- Job: holds one front motor of a racing quadcopter out from the body. One shape should serve left and right; 600 a year.
- Datum: centre of the four rotors, x forward, y outward, mm.
- Root: lies on a base plate that ends at y = 21 and x = 70. An M3 screw at (49.5, 15.5) draws a post, 5 mm across flats, down on it; a second M3 is at (65, 16). A camera mount fills the space inside y = 11.5.
- Motor at (62, 78.5): four M3 threads, 3 mm deep, on a 16 mm circle at 45 degrees to the wires, coils 0.6 mm beyond them. A clip turns with the shaft close to the seat. The wires leave at 257 degrees from x.
- Light board, 41.5 x 6.5 mm, lying at 85 degrees from x; its two M2 holes are 30 mm apart about (67.8, 47), and it reaches 23 mm inward from there. Its lead comes from the body and must stay out of the propeller above.
- Three 1.6 mm motor wires run along it to the body and must be held.
- Load: 10 N up at the motor, plus crashes. It gets replaced, so it must be cheap.

A flat piece can be turned over for the other side, so the arm is routed from 5 mm 7075-T6 sheet and black anodised. The thickness also suits the motor: an M3 x 8 screw fills the 3 mm thread and stops short of the coils.

Two windows leave a wide outer member of about 6 mm for the light board and a slim inner one of about 3 mm for the taped wires. They save nearly 7 g. The light board's lead passes under the slim member and up through the inner window, clear of the blades.

The weakest place is the inner M2 hole, where 3.7 mm of the wide member is left. Even if that carries all 10 N at 46.5 mm, the stress is 465 / 15.6 = 30 MPa, against about 500 MPa at yield.

A 7.5 mm hole under the motor clears the shaft's clip. There is also a 5 mm hole near the tip.

The part in build123d (millimetres):

```python
"""Front arm. The left one; turned over, it is the right one."""

import math
from build123d import *

M2_CLEAR, M3_CLEAR = 2.2, 3.2
ARM_T = 5
MOTOR_X, MOTOR_Y = 62, 78.5
FRONT_LEAD = 77
FRONT_POST = (49.5, 15.5)
FRONT_ARM_SCREWS = [(65, 16)]
FRONT_LED = (67.8, 47, 85)
FRONT_ARM = [(45, 12, 2.5), (68.5, 12, 2.5), (68.5, 20, 10), (73.5, 79, 40), (69.5, 94.5, 7), (57, 94.5, 7), (50.5, 76, 12), (55, 65, 6), (45, 20, 10)]
FRONT_WINDOWS = [[(48, 19.5), (62.5, 19.5), (64.7, 45.5), (53.8, 45.5)], [(54.3, 48), (65, 48), (66.4, 65), (58.1, 65)]]
FRONT_TIP_HOLE, TIP_HOLE_D = (63.3, 89), 5
WINDOW_R = 1.5
MOTOR_PCD, MOTOR_RELIEF = 16, 7.5
LED_HOLE_PITCH = 30


def turned(points, x, y, heading):
    """Points of a local plan that lies at x, y and heads so; radii stay."""
    c, s = math.cos(math.radians(heading)), math.sin(math.radians(heading))
    return [(x + u * c - v * s, y + u * s + v * c, *rest) for u, v, *rest in points]


def rounded(corners, radius=0):
    """A face through corners (x, y), each with its own radius or the common one."""
    with BuildSketch(mode=Mode.PRIVATE) as sketch:
        Polygon(*[c[:2] for c in corners], align=None)
        for x, y, *own in corners:
            if r := own[0] if own else radius:
                fillet(sketch.vertices().sort_by_distance((x, y, 0))[0], r)
    return sketch.sketch


def motor_holes(x, y, heading):
    return [turned([(MOTOR_PCD / 2, 0)], x, y, heading + 45 + 90 * k)[0] for k in range(4)]


def led_holes(place):
    return turned([(-LED_HOLE_PITCH / 2, 0), (LED_HOLE_PITCH / 2, 0)], *place)


outline = FRONT_ARM
windows = FRONT_WINDOWS
motor = (MOTOR_X, MOTOR_Y)
heading = FRONT_LEAD
root_holes = [FRONT_POST, *FRONT_ARM_SCREWS]
led = FRONT_LED
tip = (FRONT_TIP_HOLE, TIP_HOLE_D)

with BuildPart() as part:
    extrude(rounded(outline), ARM_T, dir=(0, 0, 1))
    for window in windows:
        extrude(rounded(window, WINDOW_R), ARM_T, dir=(0, 0, 1), mode=Mode.SUBTRACT)
    with BuildSketch():
        with Locations(motor):
            Circle(MOTOR_RELIEF / 2)  # room for the shaft's clip
        with Locations(*motor_holes(*motor, heading), *root_holes):
            Circle(M3_CLEAR / 2)
        with Locations(*led_holes(led)):
            Circle(M2_CLEAR / 2)
        with Locations(tip[0]):
            Circle(tip[1] / 2)
    extrude(amount=ARM_T, mode=Mode.SUBTRACT)

result = part.part
```
